Six control units, 3.4 kg in all, must be wired on the bench and go into a pallet truck's drive bay as one assembly. Coordinates are x from the centre line and z from the floor, in mm. The assembly sits on a steel wall with M6 threads at x = -193 and 333, z = 511 and 714. Each unit has two M4 screws at one height: traction drive x = -153 and 9, z = 662; steering drive 31 and 153, z = 675; safety controller 169 and 311, z = 665; contactor -199 and -131, z = 560; converter 31 and 153, z = 598; IO module 169 and 311, z = 560. A cable bracket needs M6 at x = -197, z = 630 and 650. The drives shed heat through their bases. Neighbours leave x = -220 to 357 and z = 495 to 728; 150 a year.

The plate has two jobs: to hold the units in place and to lead the drives' heat away. Aluminium 6061-T6 does both and weighs 2.0 kg here. It stays bare, because paint would insulate the drives' bases.

At 6 mm it is thick enough to be tapped directly. An M4 x 8 screw through a unit's 3 mm base gets 5 mm of thread, one and a quarter diameters. That is enough for units of 1.3 kg at most, so no nuts are needed behind a plate that lies flat on the wall. The laser cuts outline and all holes in one go, and tapping follows.

It measures 550 x 225 mm, from x = -205 to 345 and z = 500 to 725. That leaves 15 mm to the neighbour on the left, 12 mm on the right, 3 mm above and 5 mm below. The four 6.6 mm mounting holes sit in the corners, beside the units, so a key reaches them once everything is wired. Corners are rounded to 6 mm.

The model, in CadQuery:

```python
"""Electrical plate."""

import cadquery as cq

SIDES = (-1, 1)

CLEAR = {3: 3.4, 4: 4.5, 5: 5.5, 6: 6.6, 8: 9, 10: 11}  # ISO 273 medium
SKIRT_T = 8
CHASSIS_Y = 310
WALL_Y = CHASSIS_Y - SKIRT_T
MOUNT_T, MOUNT_X, MOUNT_Z = 6, (-205, 345), (500, 725)
MOUNT_SEATS = [(x, z) for x in (MOUNT_X[0] + 12, MOUNT_X[1] - 12) for z in (MOUNT_Z[0] + 11, MOUNT_Z[1] - 11)]
UNITS = {  # x, z, width
    "Traction drive": (-72, 662, 150),
    "Steering drive": (92, 675, 110),
    "Safety controller": (240, 665, 130),
    "Main contactor": (-165, 560, 56),
    "DC converter": (92, 598, 110),
    "IO module": (240, 560, 130),
}
UNIT_EAR = 12
LOOM_HIGH = 640
LOOM_BRACKET_SEATS = [(MOUNT_X[0] + 8, LOOM_HIGH + s * 10) for s in SIDES]

unit_seats = [(x + s * (width + UNIT_EAR) / 2, z) for x, z, width in UNITS.values() for s in SIDES]

result = (
    cq.Workplane("XZ", origin=(0, WALL_Y, 0))
    .moveTo(sum(MOUNT_X) / 2, sum(MOUNT_Z) / 2)
    .rect(MOUNT_X[1] - MOUNT_X[0], MOUNT_Z[1] - MOUNT_Z[0])
    .extrude(MOUNT_T)
    .edges("|Y")
    .fillet(6)
    .copyWorkplane(cq.Workplane("XZ", origin=(0, WALL_Y - MOUNT_T, 0)))
    .pushPoints(MOUNT_SEATS)
    .hole(CLEAR[6])
    .pushPoints(unit_seats)
    .hole(4)
    .pushPoints(LOOM_BRACKET_SEATS)
    .hole(6)
)
```
